- Toothed pulley for a light lift; eight in a robot, one robot a year.
- Belt: round teeth at 3 pitch, 6 wide. The land between teeth runs 0.38 inside the pitch line; a tooth is 1.84 wide and 1.13 deep.
- Loops of 0.5 wire go round the belt in places and pass over the pulley with it, 7 wide in all.
- Shaft: brass hexagon, 3.5 across flats, 0.2 N·m at 18 rpm. It carries two of these pulleys, each with its own belt.
- The belts must run at 28 mm/s or more, and a shaft's two belts must together pull with at least 10 N.
- Separate flanges are cemented to both faces.
- A moving plate passes 24 from the shaft's axis; belt and flanges have to stay inside that.

Speed and pull bracket the size: 10 N from 0.2 N·m allows a pitch radius of 20 at most, and 28 mm/s at 18 rpm needs 14.9 at least. Thirty-six teeth give 36 × 3 / 2π = 17.2, so the belts run at 32 mm/s and the two together pull 11.6 N.

The loads are small and the flanges are to be cemented, so acrylic suits. I mill it from 8 mm sheet: the wire loops are 7 wide and keep 0.5 on each side.

The tips lie on a radius of 16.8, one land below the pitch line. Each groove is a drilled 2.1 hole with its centre 0.1 inside the tips, so it is 1.15 deep for a 1.13 tooth. Milling the outline afterwards opens the holes into grooves, with no special cutter. The hexagonal bore is broached to 3.55, which slides on the bar and carries the torque without a screw.

CAD program (CadQuery, mm):

```python
"""Pulley."""

import math
import cadquery as cq

BAR_FLATS = 3.5
BAR_PLAY = 0.05
BELT_PITCH = 3
BELT_LAND = 0.38
PULLEY_TEETH, PULLEY_W, GROOVE_D, GROOVE_SINK = 36, 8, 2.1, 0.1
PITCH_R = PULLEY_TEETH * BELT_PITCH / (2 * math.pi)
TIP_R = PITCH_R - BELT_LAND

grooves = (
    cq.Workplane("XY")
    .polarArray(TIP_R - GROOVE_SINK, 0, 360, PULLEY_TEETH)
    .circle(GROOVE_D / 2)
    .extrude(PULLEY_W / 2, both=True)
)

pulley = (
    cq.Workplane("XY")
    .circle(TIP_R)
    .polygon(6, (BAR_FLATS + BAR_PLAY) / math.cos(math.pi / 6))
    .extrude(PULLEY_W / 2, both=True)
    .cut(grooves)
)

result = pulley
```
